Wanted: the vacuum seal round a climbing robot's suction pad, 120 a year, for wet glass outdoors from 2 to 45 °C.

The pad's outline is an oval of 192 × 286. With the pad gripping, the glass is height 0. Rubber blocks stop the pad there; their outer edges lie 68 from the centre across the pad and 117 along it. The plate above has its flat underside at 9. A clamping ring comes up from below and stops at 7; it covers the band from 9.3 to 19 inside the outline. Twelve spigots of 6 mm pass through on an oval 12.5 inside the outline, and air must not leak along them.

The vacuum is 65 kPa. The pad is set down with only some 15 N, on panes that may lie 2° off across the pad or 1.25° along it, and must still close all round.

Closing under 15 N needs a soft edge, while 65 kPa needs a firm wall, so the section has both. It is pressed from EPDM, which stands sun and water, in a two-part mould parted at the lip.

The lip is about 1 mm thick, flares 3 outside the outline and hangs 7 below the glass line. If the pad tips on a block's edge, the far lip is 68 + 98 = 166 away, and 166 × tan 2° = 5.8. Lengthwise it is 262 × tan 1.25° = 5.7. Both are within the 7.

Above a waist the wall thickens toward its root, where it is 5 wide and resists being sucked in.

The flange is 2 thick and carries a 0.6 bead on top. Clamped to a gap of 2, flange and bead are squeezed by 23 %. The spigot holes are 5.4, so the rubber grips each one.

That 15 N really lays the lip flat is an estimate, to be measured on the first moulding.

CAD program (CadQuery, mm):

```python
"""Pad seal."""

import math
import cadquery as cq

PAD_W, PAD_L = 192, 286
PAD_RADII = (480, 58, 140)  # side, corner, end
PAD_DECK = 10
PAD_SKIN = 1
PAD_BASE_Z, PAD_BASE_INSET, PAD_SCREW_INSET, PAD_SCREWS = PAD_DECK - PAD_SKIN, 4, 12.5, 12
SEAL_FLANGE, PAD_SPIGOT = PAD_BASE_Z - 2, 6  # the screws go into blind spigots that pass tight through the seal


def quarter(inset=0):
    """Side, corner and end arcs of one quadrant: (centre x, centre y, radius, start angle, end angle)."""
    side, corner, end = PAD_RADII
    a, b = cq.Vector(PAD_W / 2 - side, 0), cq.Vector(0, PAD_L / 2 - end)
    way, apart = (b - a).normalized(), (b - a).Length
    along = ((side - corner) ** 2 - (end - corner) ** 2 + apart**2) / (2 * apart)
    centre = a + way * along + cq.Vector(-way.y, way.x) * math.sqrt((side - corner) ** 2 - along**2)
    u = math.atan2(centre.y - a.y, centre.x - a.x)
    v = math.atan2(centre.y - b.y, centre.x - b.x)
    return [
        (a.x, a.y, side - inset, 0, u),
        (centre.x, centre.y, corner - inset, u, v),
        (b.x, b.y, end - inset, v, math.pi / 2),
    ]


def oval(inset=0, z=0):
    """The pad's outline of eight tangent arcs."""
    x, y, r, u, v = quarter(inset)[1]
    p, m, q = ((x + r * math.cos(w), y + r * math.sin(w)) for w in (u, (u + v) / 2, v))
    return (
        cq.Workplane("XY", origin=(0, 0, z))
        .moveTo(p[0], -p[1])
        .threePointArc((PAD_W / 2 - inset, 0), p)
        .threePointArc(m, q)
        .threePointArc((0, PAD_L / 2 - inset), (-q[0], q[1]))
        .threePointArc((-m[0], m[1]), (-p[0], p[1]))
        .threePointArc((-PAD_W / 2 + inset, 0), (-p[0], -p[1]))
        .threePointArc((-m[0], -m[1]), (-q[0], -q[1]))
        .threePointArc((0, -PAD_L / 2 + inset), (q[0], -q[1]))
        .threePointArc((m[0], -m[1]), (p[0], -p[1]))
        .close()
    )


def screw_holes():
    """Screws evenly spaced along the rim, half a step off the middle of the sides."""
    arcs = quarter(PAD_SCREW_INSET)
    step = 4 * sum(r * (v - u) for _, _, r, u, v in arcs) / PAD_SCREWS
    points = []
    for k in range(PAD_SCREWS // 4):
        distance = (k + 0.5) * step
        for x, y, r, u, v in arcs:
            if distance <= r * (v - u):
                w = u + distance / r
                px, py = round(x + r * math.cos(w), 2), round(y + r * math.sin(w), 2)
                points += [(px, py), (-px, py), (-px, -py), (px, -py)]
                break
            distance -= r * (v - u)
    return points


def ruled_loft(sections):
    return cq.Workplane(obj=cq.Solid.makeLoft([oval(inset, z).val() for z, inset in sections], True))


PAD_HOLES = screw_holes()
SEAL_INSET = 19
LIP_PROUD, LIP_FLARE, BEAD, BEAD_H = 7, 3, (16.6, 17.8), 0.6
SEAL_OUTSIDE = [(-LIP_PROUD, -LIP_FLARE), (0.6 - LIP_PROUD, -LIP_FLARE), (-2.6, 2.8), (1.5, 7.2), (SEAL_FLANGE, PAD_BASE_INSET), (PAD_BASE_Z, PAD_BASE_INSET)]  # (height, inset)
SEAL_INSIDE = [(-LIP_PROUD, 1 - LIP_FLARE), (-3.4, 3.8), (1.3, 9), (SEAL_FLANGE, 9)]


def seal_bead():
    return oval(BEAD[0], PAD_BASE_Z).extrude(BEAD_H).cut(oval(BEAD[1], PAD_BASE_Z).extrude(BEAD_H))


seal = (
    ruled_loft(SEAL_OUTSIDE)
    .cut(ruled_loft(SEAL_INSIDE))
    .cut(oval(SEAL_INSET).extrude(PAD_BASE_Z))
    .cut(cq.Workplane("XY").pushPoints(PAD_HOLES).circle((PAD_SPIGOT - 0.6) / 2).extrude(PAD_BASE_Z))
    .union(seal_bead())
)

result = seal
```
